A skid bow, a tube of 82.55 mm, has to be gripped against a block on the cabin frame, and the removable half of that grip is wanted here. With the tube's axis as datum, the block offers two M10 threads, 51.3 mm above and below it, running square to the split. The tube pushes up with as much as 13 kN in a firm landing, shared with the block, and must neither slide nor turn. The space behind the tube is open to 70 mm from the axis. Road dust and rain can reach the joint. Sixty a year are needed.

The cap is half of a split block, milled from 6061-T6 plate and drilled. It is 30 mm wide along the tube and 126.55 mm tall.

The bore matches the tube's diameter, but the face stops 0.5 mm short of the axis. The bolts therefore close onto the tube before the two halves can touch, and all their force goes into grip.

Over the tube's crown 9 mm remain, a section of 270 mm². The ears reach 22 mm beyond the tube. That puts the 11 mm bolt holes 4.5 mm clear of the bore and 6.5 mm from the outer edge, so the bolts stay close to the tube and bend the ears little. The holes go straight through, since the threads are in the block.

The model, in build123d:

```python
"""Rear gear clamp cap.

The tube's axis is z here. On the aircraft x points up and y to the rear, away from the block; RIGHT and UP below are only the program's y and z.
"""

from collections import namedtuple
from build123d import *

CLEARANCE = {3: 3.4, 4: 4.5, 5: 5.5, 6: 6.6, 8: 9, 10: 11, 12: 13, 16: 17, 20: 21}  # ISO 273 holes
Bow = namedtuple("Bow", "x rake height slope radius d wall clamp chords")
BOWS = (Bow(3105, 26, 760, 56, 400, 63.5, 9.525, 190, (330, 200, 145, 122, 118, 135)), Bow(5930, 0, 603, 56, 330, 82.55, 19.05, 240, (380, 290, 235, 195, 180, 215)))
CLAMP_W, CLAMP_EAR, CLAMP_RIM, CLAMP_NIP, CLAMP_BOLT, CLAMP_TAP = 30, 22, 9, 0.5, 10, (24, 19)
RIGHT = Vector(0, 1, 0)
UP = Vector(0, 0, 1)


def disc(x, y, d):
    return Face(Wire.make_circle(d / 2, Plane((x, y, 0)).rotated((0, 0, 37))))


def polygon(corners):
    return Face(Wire.make_polygon(corners))


def rect(x0, x1, y0, y1):
    return polygon([(x0, y0), (x1, y0), (x1, y1), (x0, y1)])


Drilling = namedtuple("Drilling", "at along d depth tap", defaults=[0])  # tap: the thread's depth
TAP_DRILL = {3: 2.5, 4: 3.3, 5: 4.2, 6: 5, 8: 6.8, 10: 8.5}


def pierced(outline, holes=()):
    with BuildSketch(mode=Mode.PRIVATE) as blank:
        add(outline)
        if holes:
            add(holes, mode=Mode.SUBTRACT)
    return blank.sketch.face()


def drilled(h):
    """What a drill and a tap take away."""
    plane = Plane(h.at, z_dir=h.along)
    return [Solid.make_cylinder(d / 2, depth, plane) for d, depth in ([(TAP_DRILL[h.d], h.depth), (h.d, h.tap)] if h.tap else [(h.d, h.depth)])]


def clamp_outline(bow):
    """One half of a split block round the bow, whose axis is at the origin."""
    r = bow.d / 2
    return pierced(rect(-r - CLAMP_EAR, r + CLAMP_EAR, CLAMP_NIP, r + CLAMP_RIM), [Rot(0, 0, 180) * disc(0, 0, bow.d)])


def clamp_holes(bow, tapped):
    """The block is tapped from the split and from its back; the cap has through holes."""
    back = bow.d / 2 + CLAMP_RIM
    ends = [(CLAMP_NIP, RIGHT, 10, *CLAMP_TAP), (back, -RIGHT, 10, *CLAMP_TAP)] if tapped else [(CLAMP_NIP, RIGHT, CLEARANCE[10], back + 1)]
    return [Drilling((s * (bow.d / 2 + CLAMP_BOLT), y, CLAMP_W / 2), *hole) for s in (-1, 1) for y, *hole in ends]


bow = BOWS[1]
tapped = False

with BuildPart() as piece:
    extrude(clamp_outline(bow), CLAMP_W, UP)
    add([s for hole in clamp_holes(bow, tapped) for s in drilled(hole)], mode=Mode.SUBTRACT)

result = piece.part
```
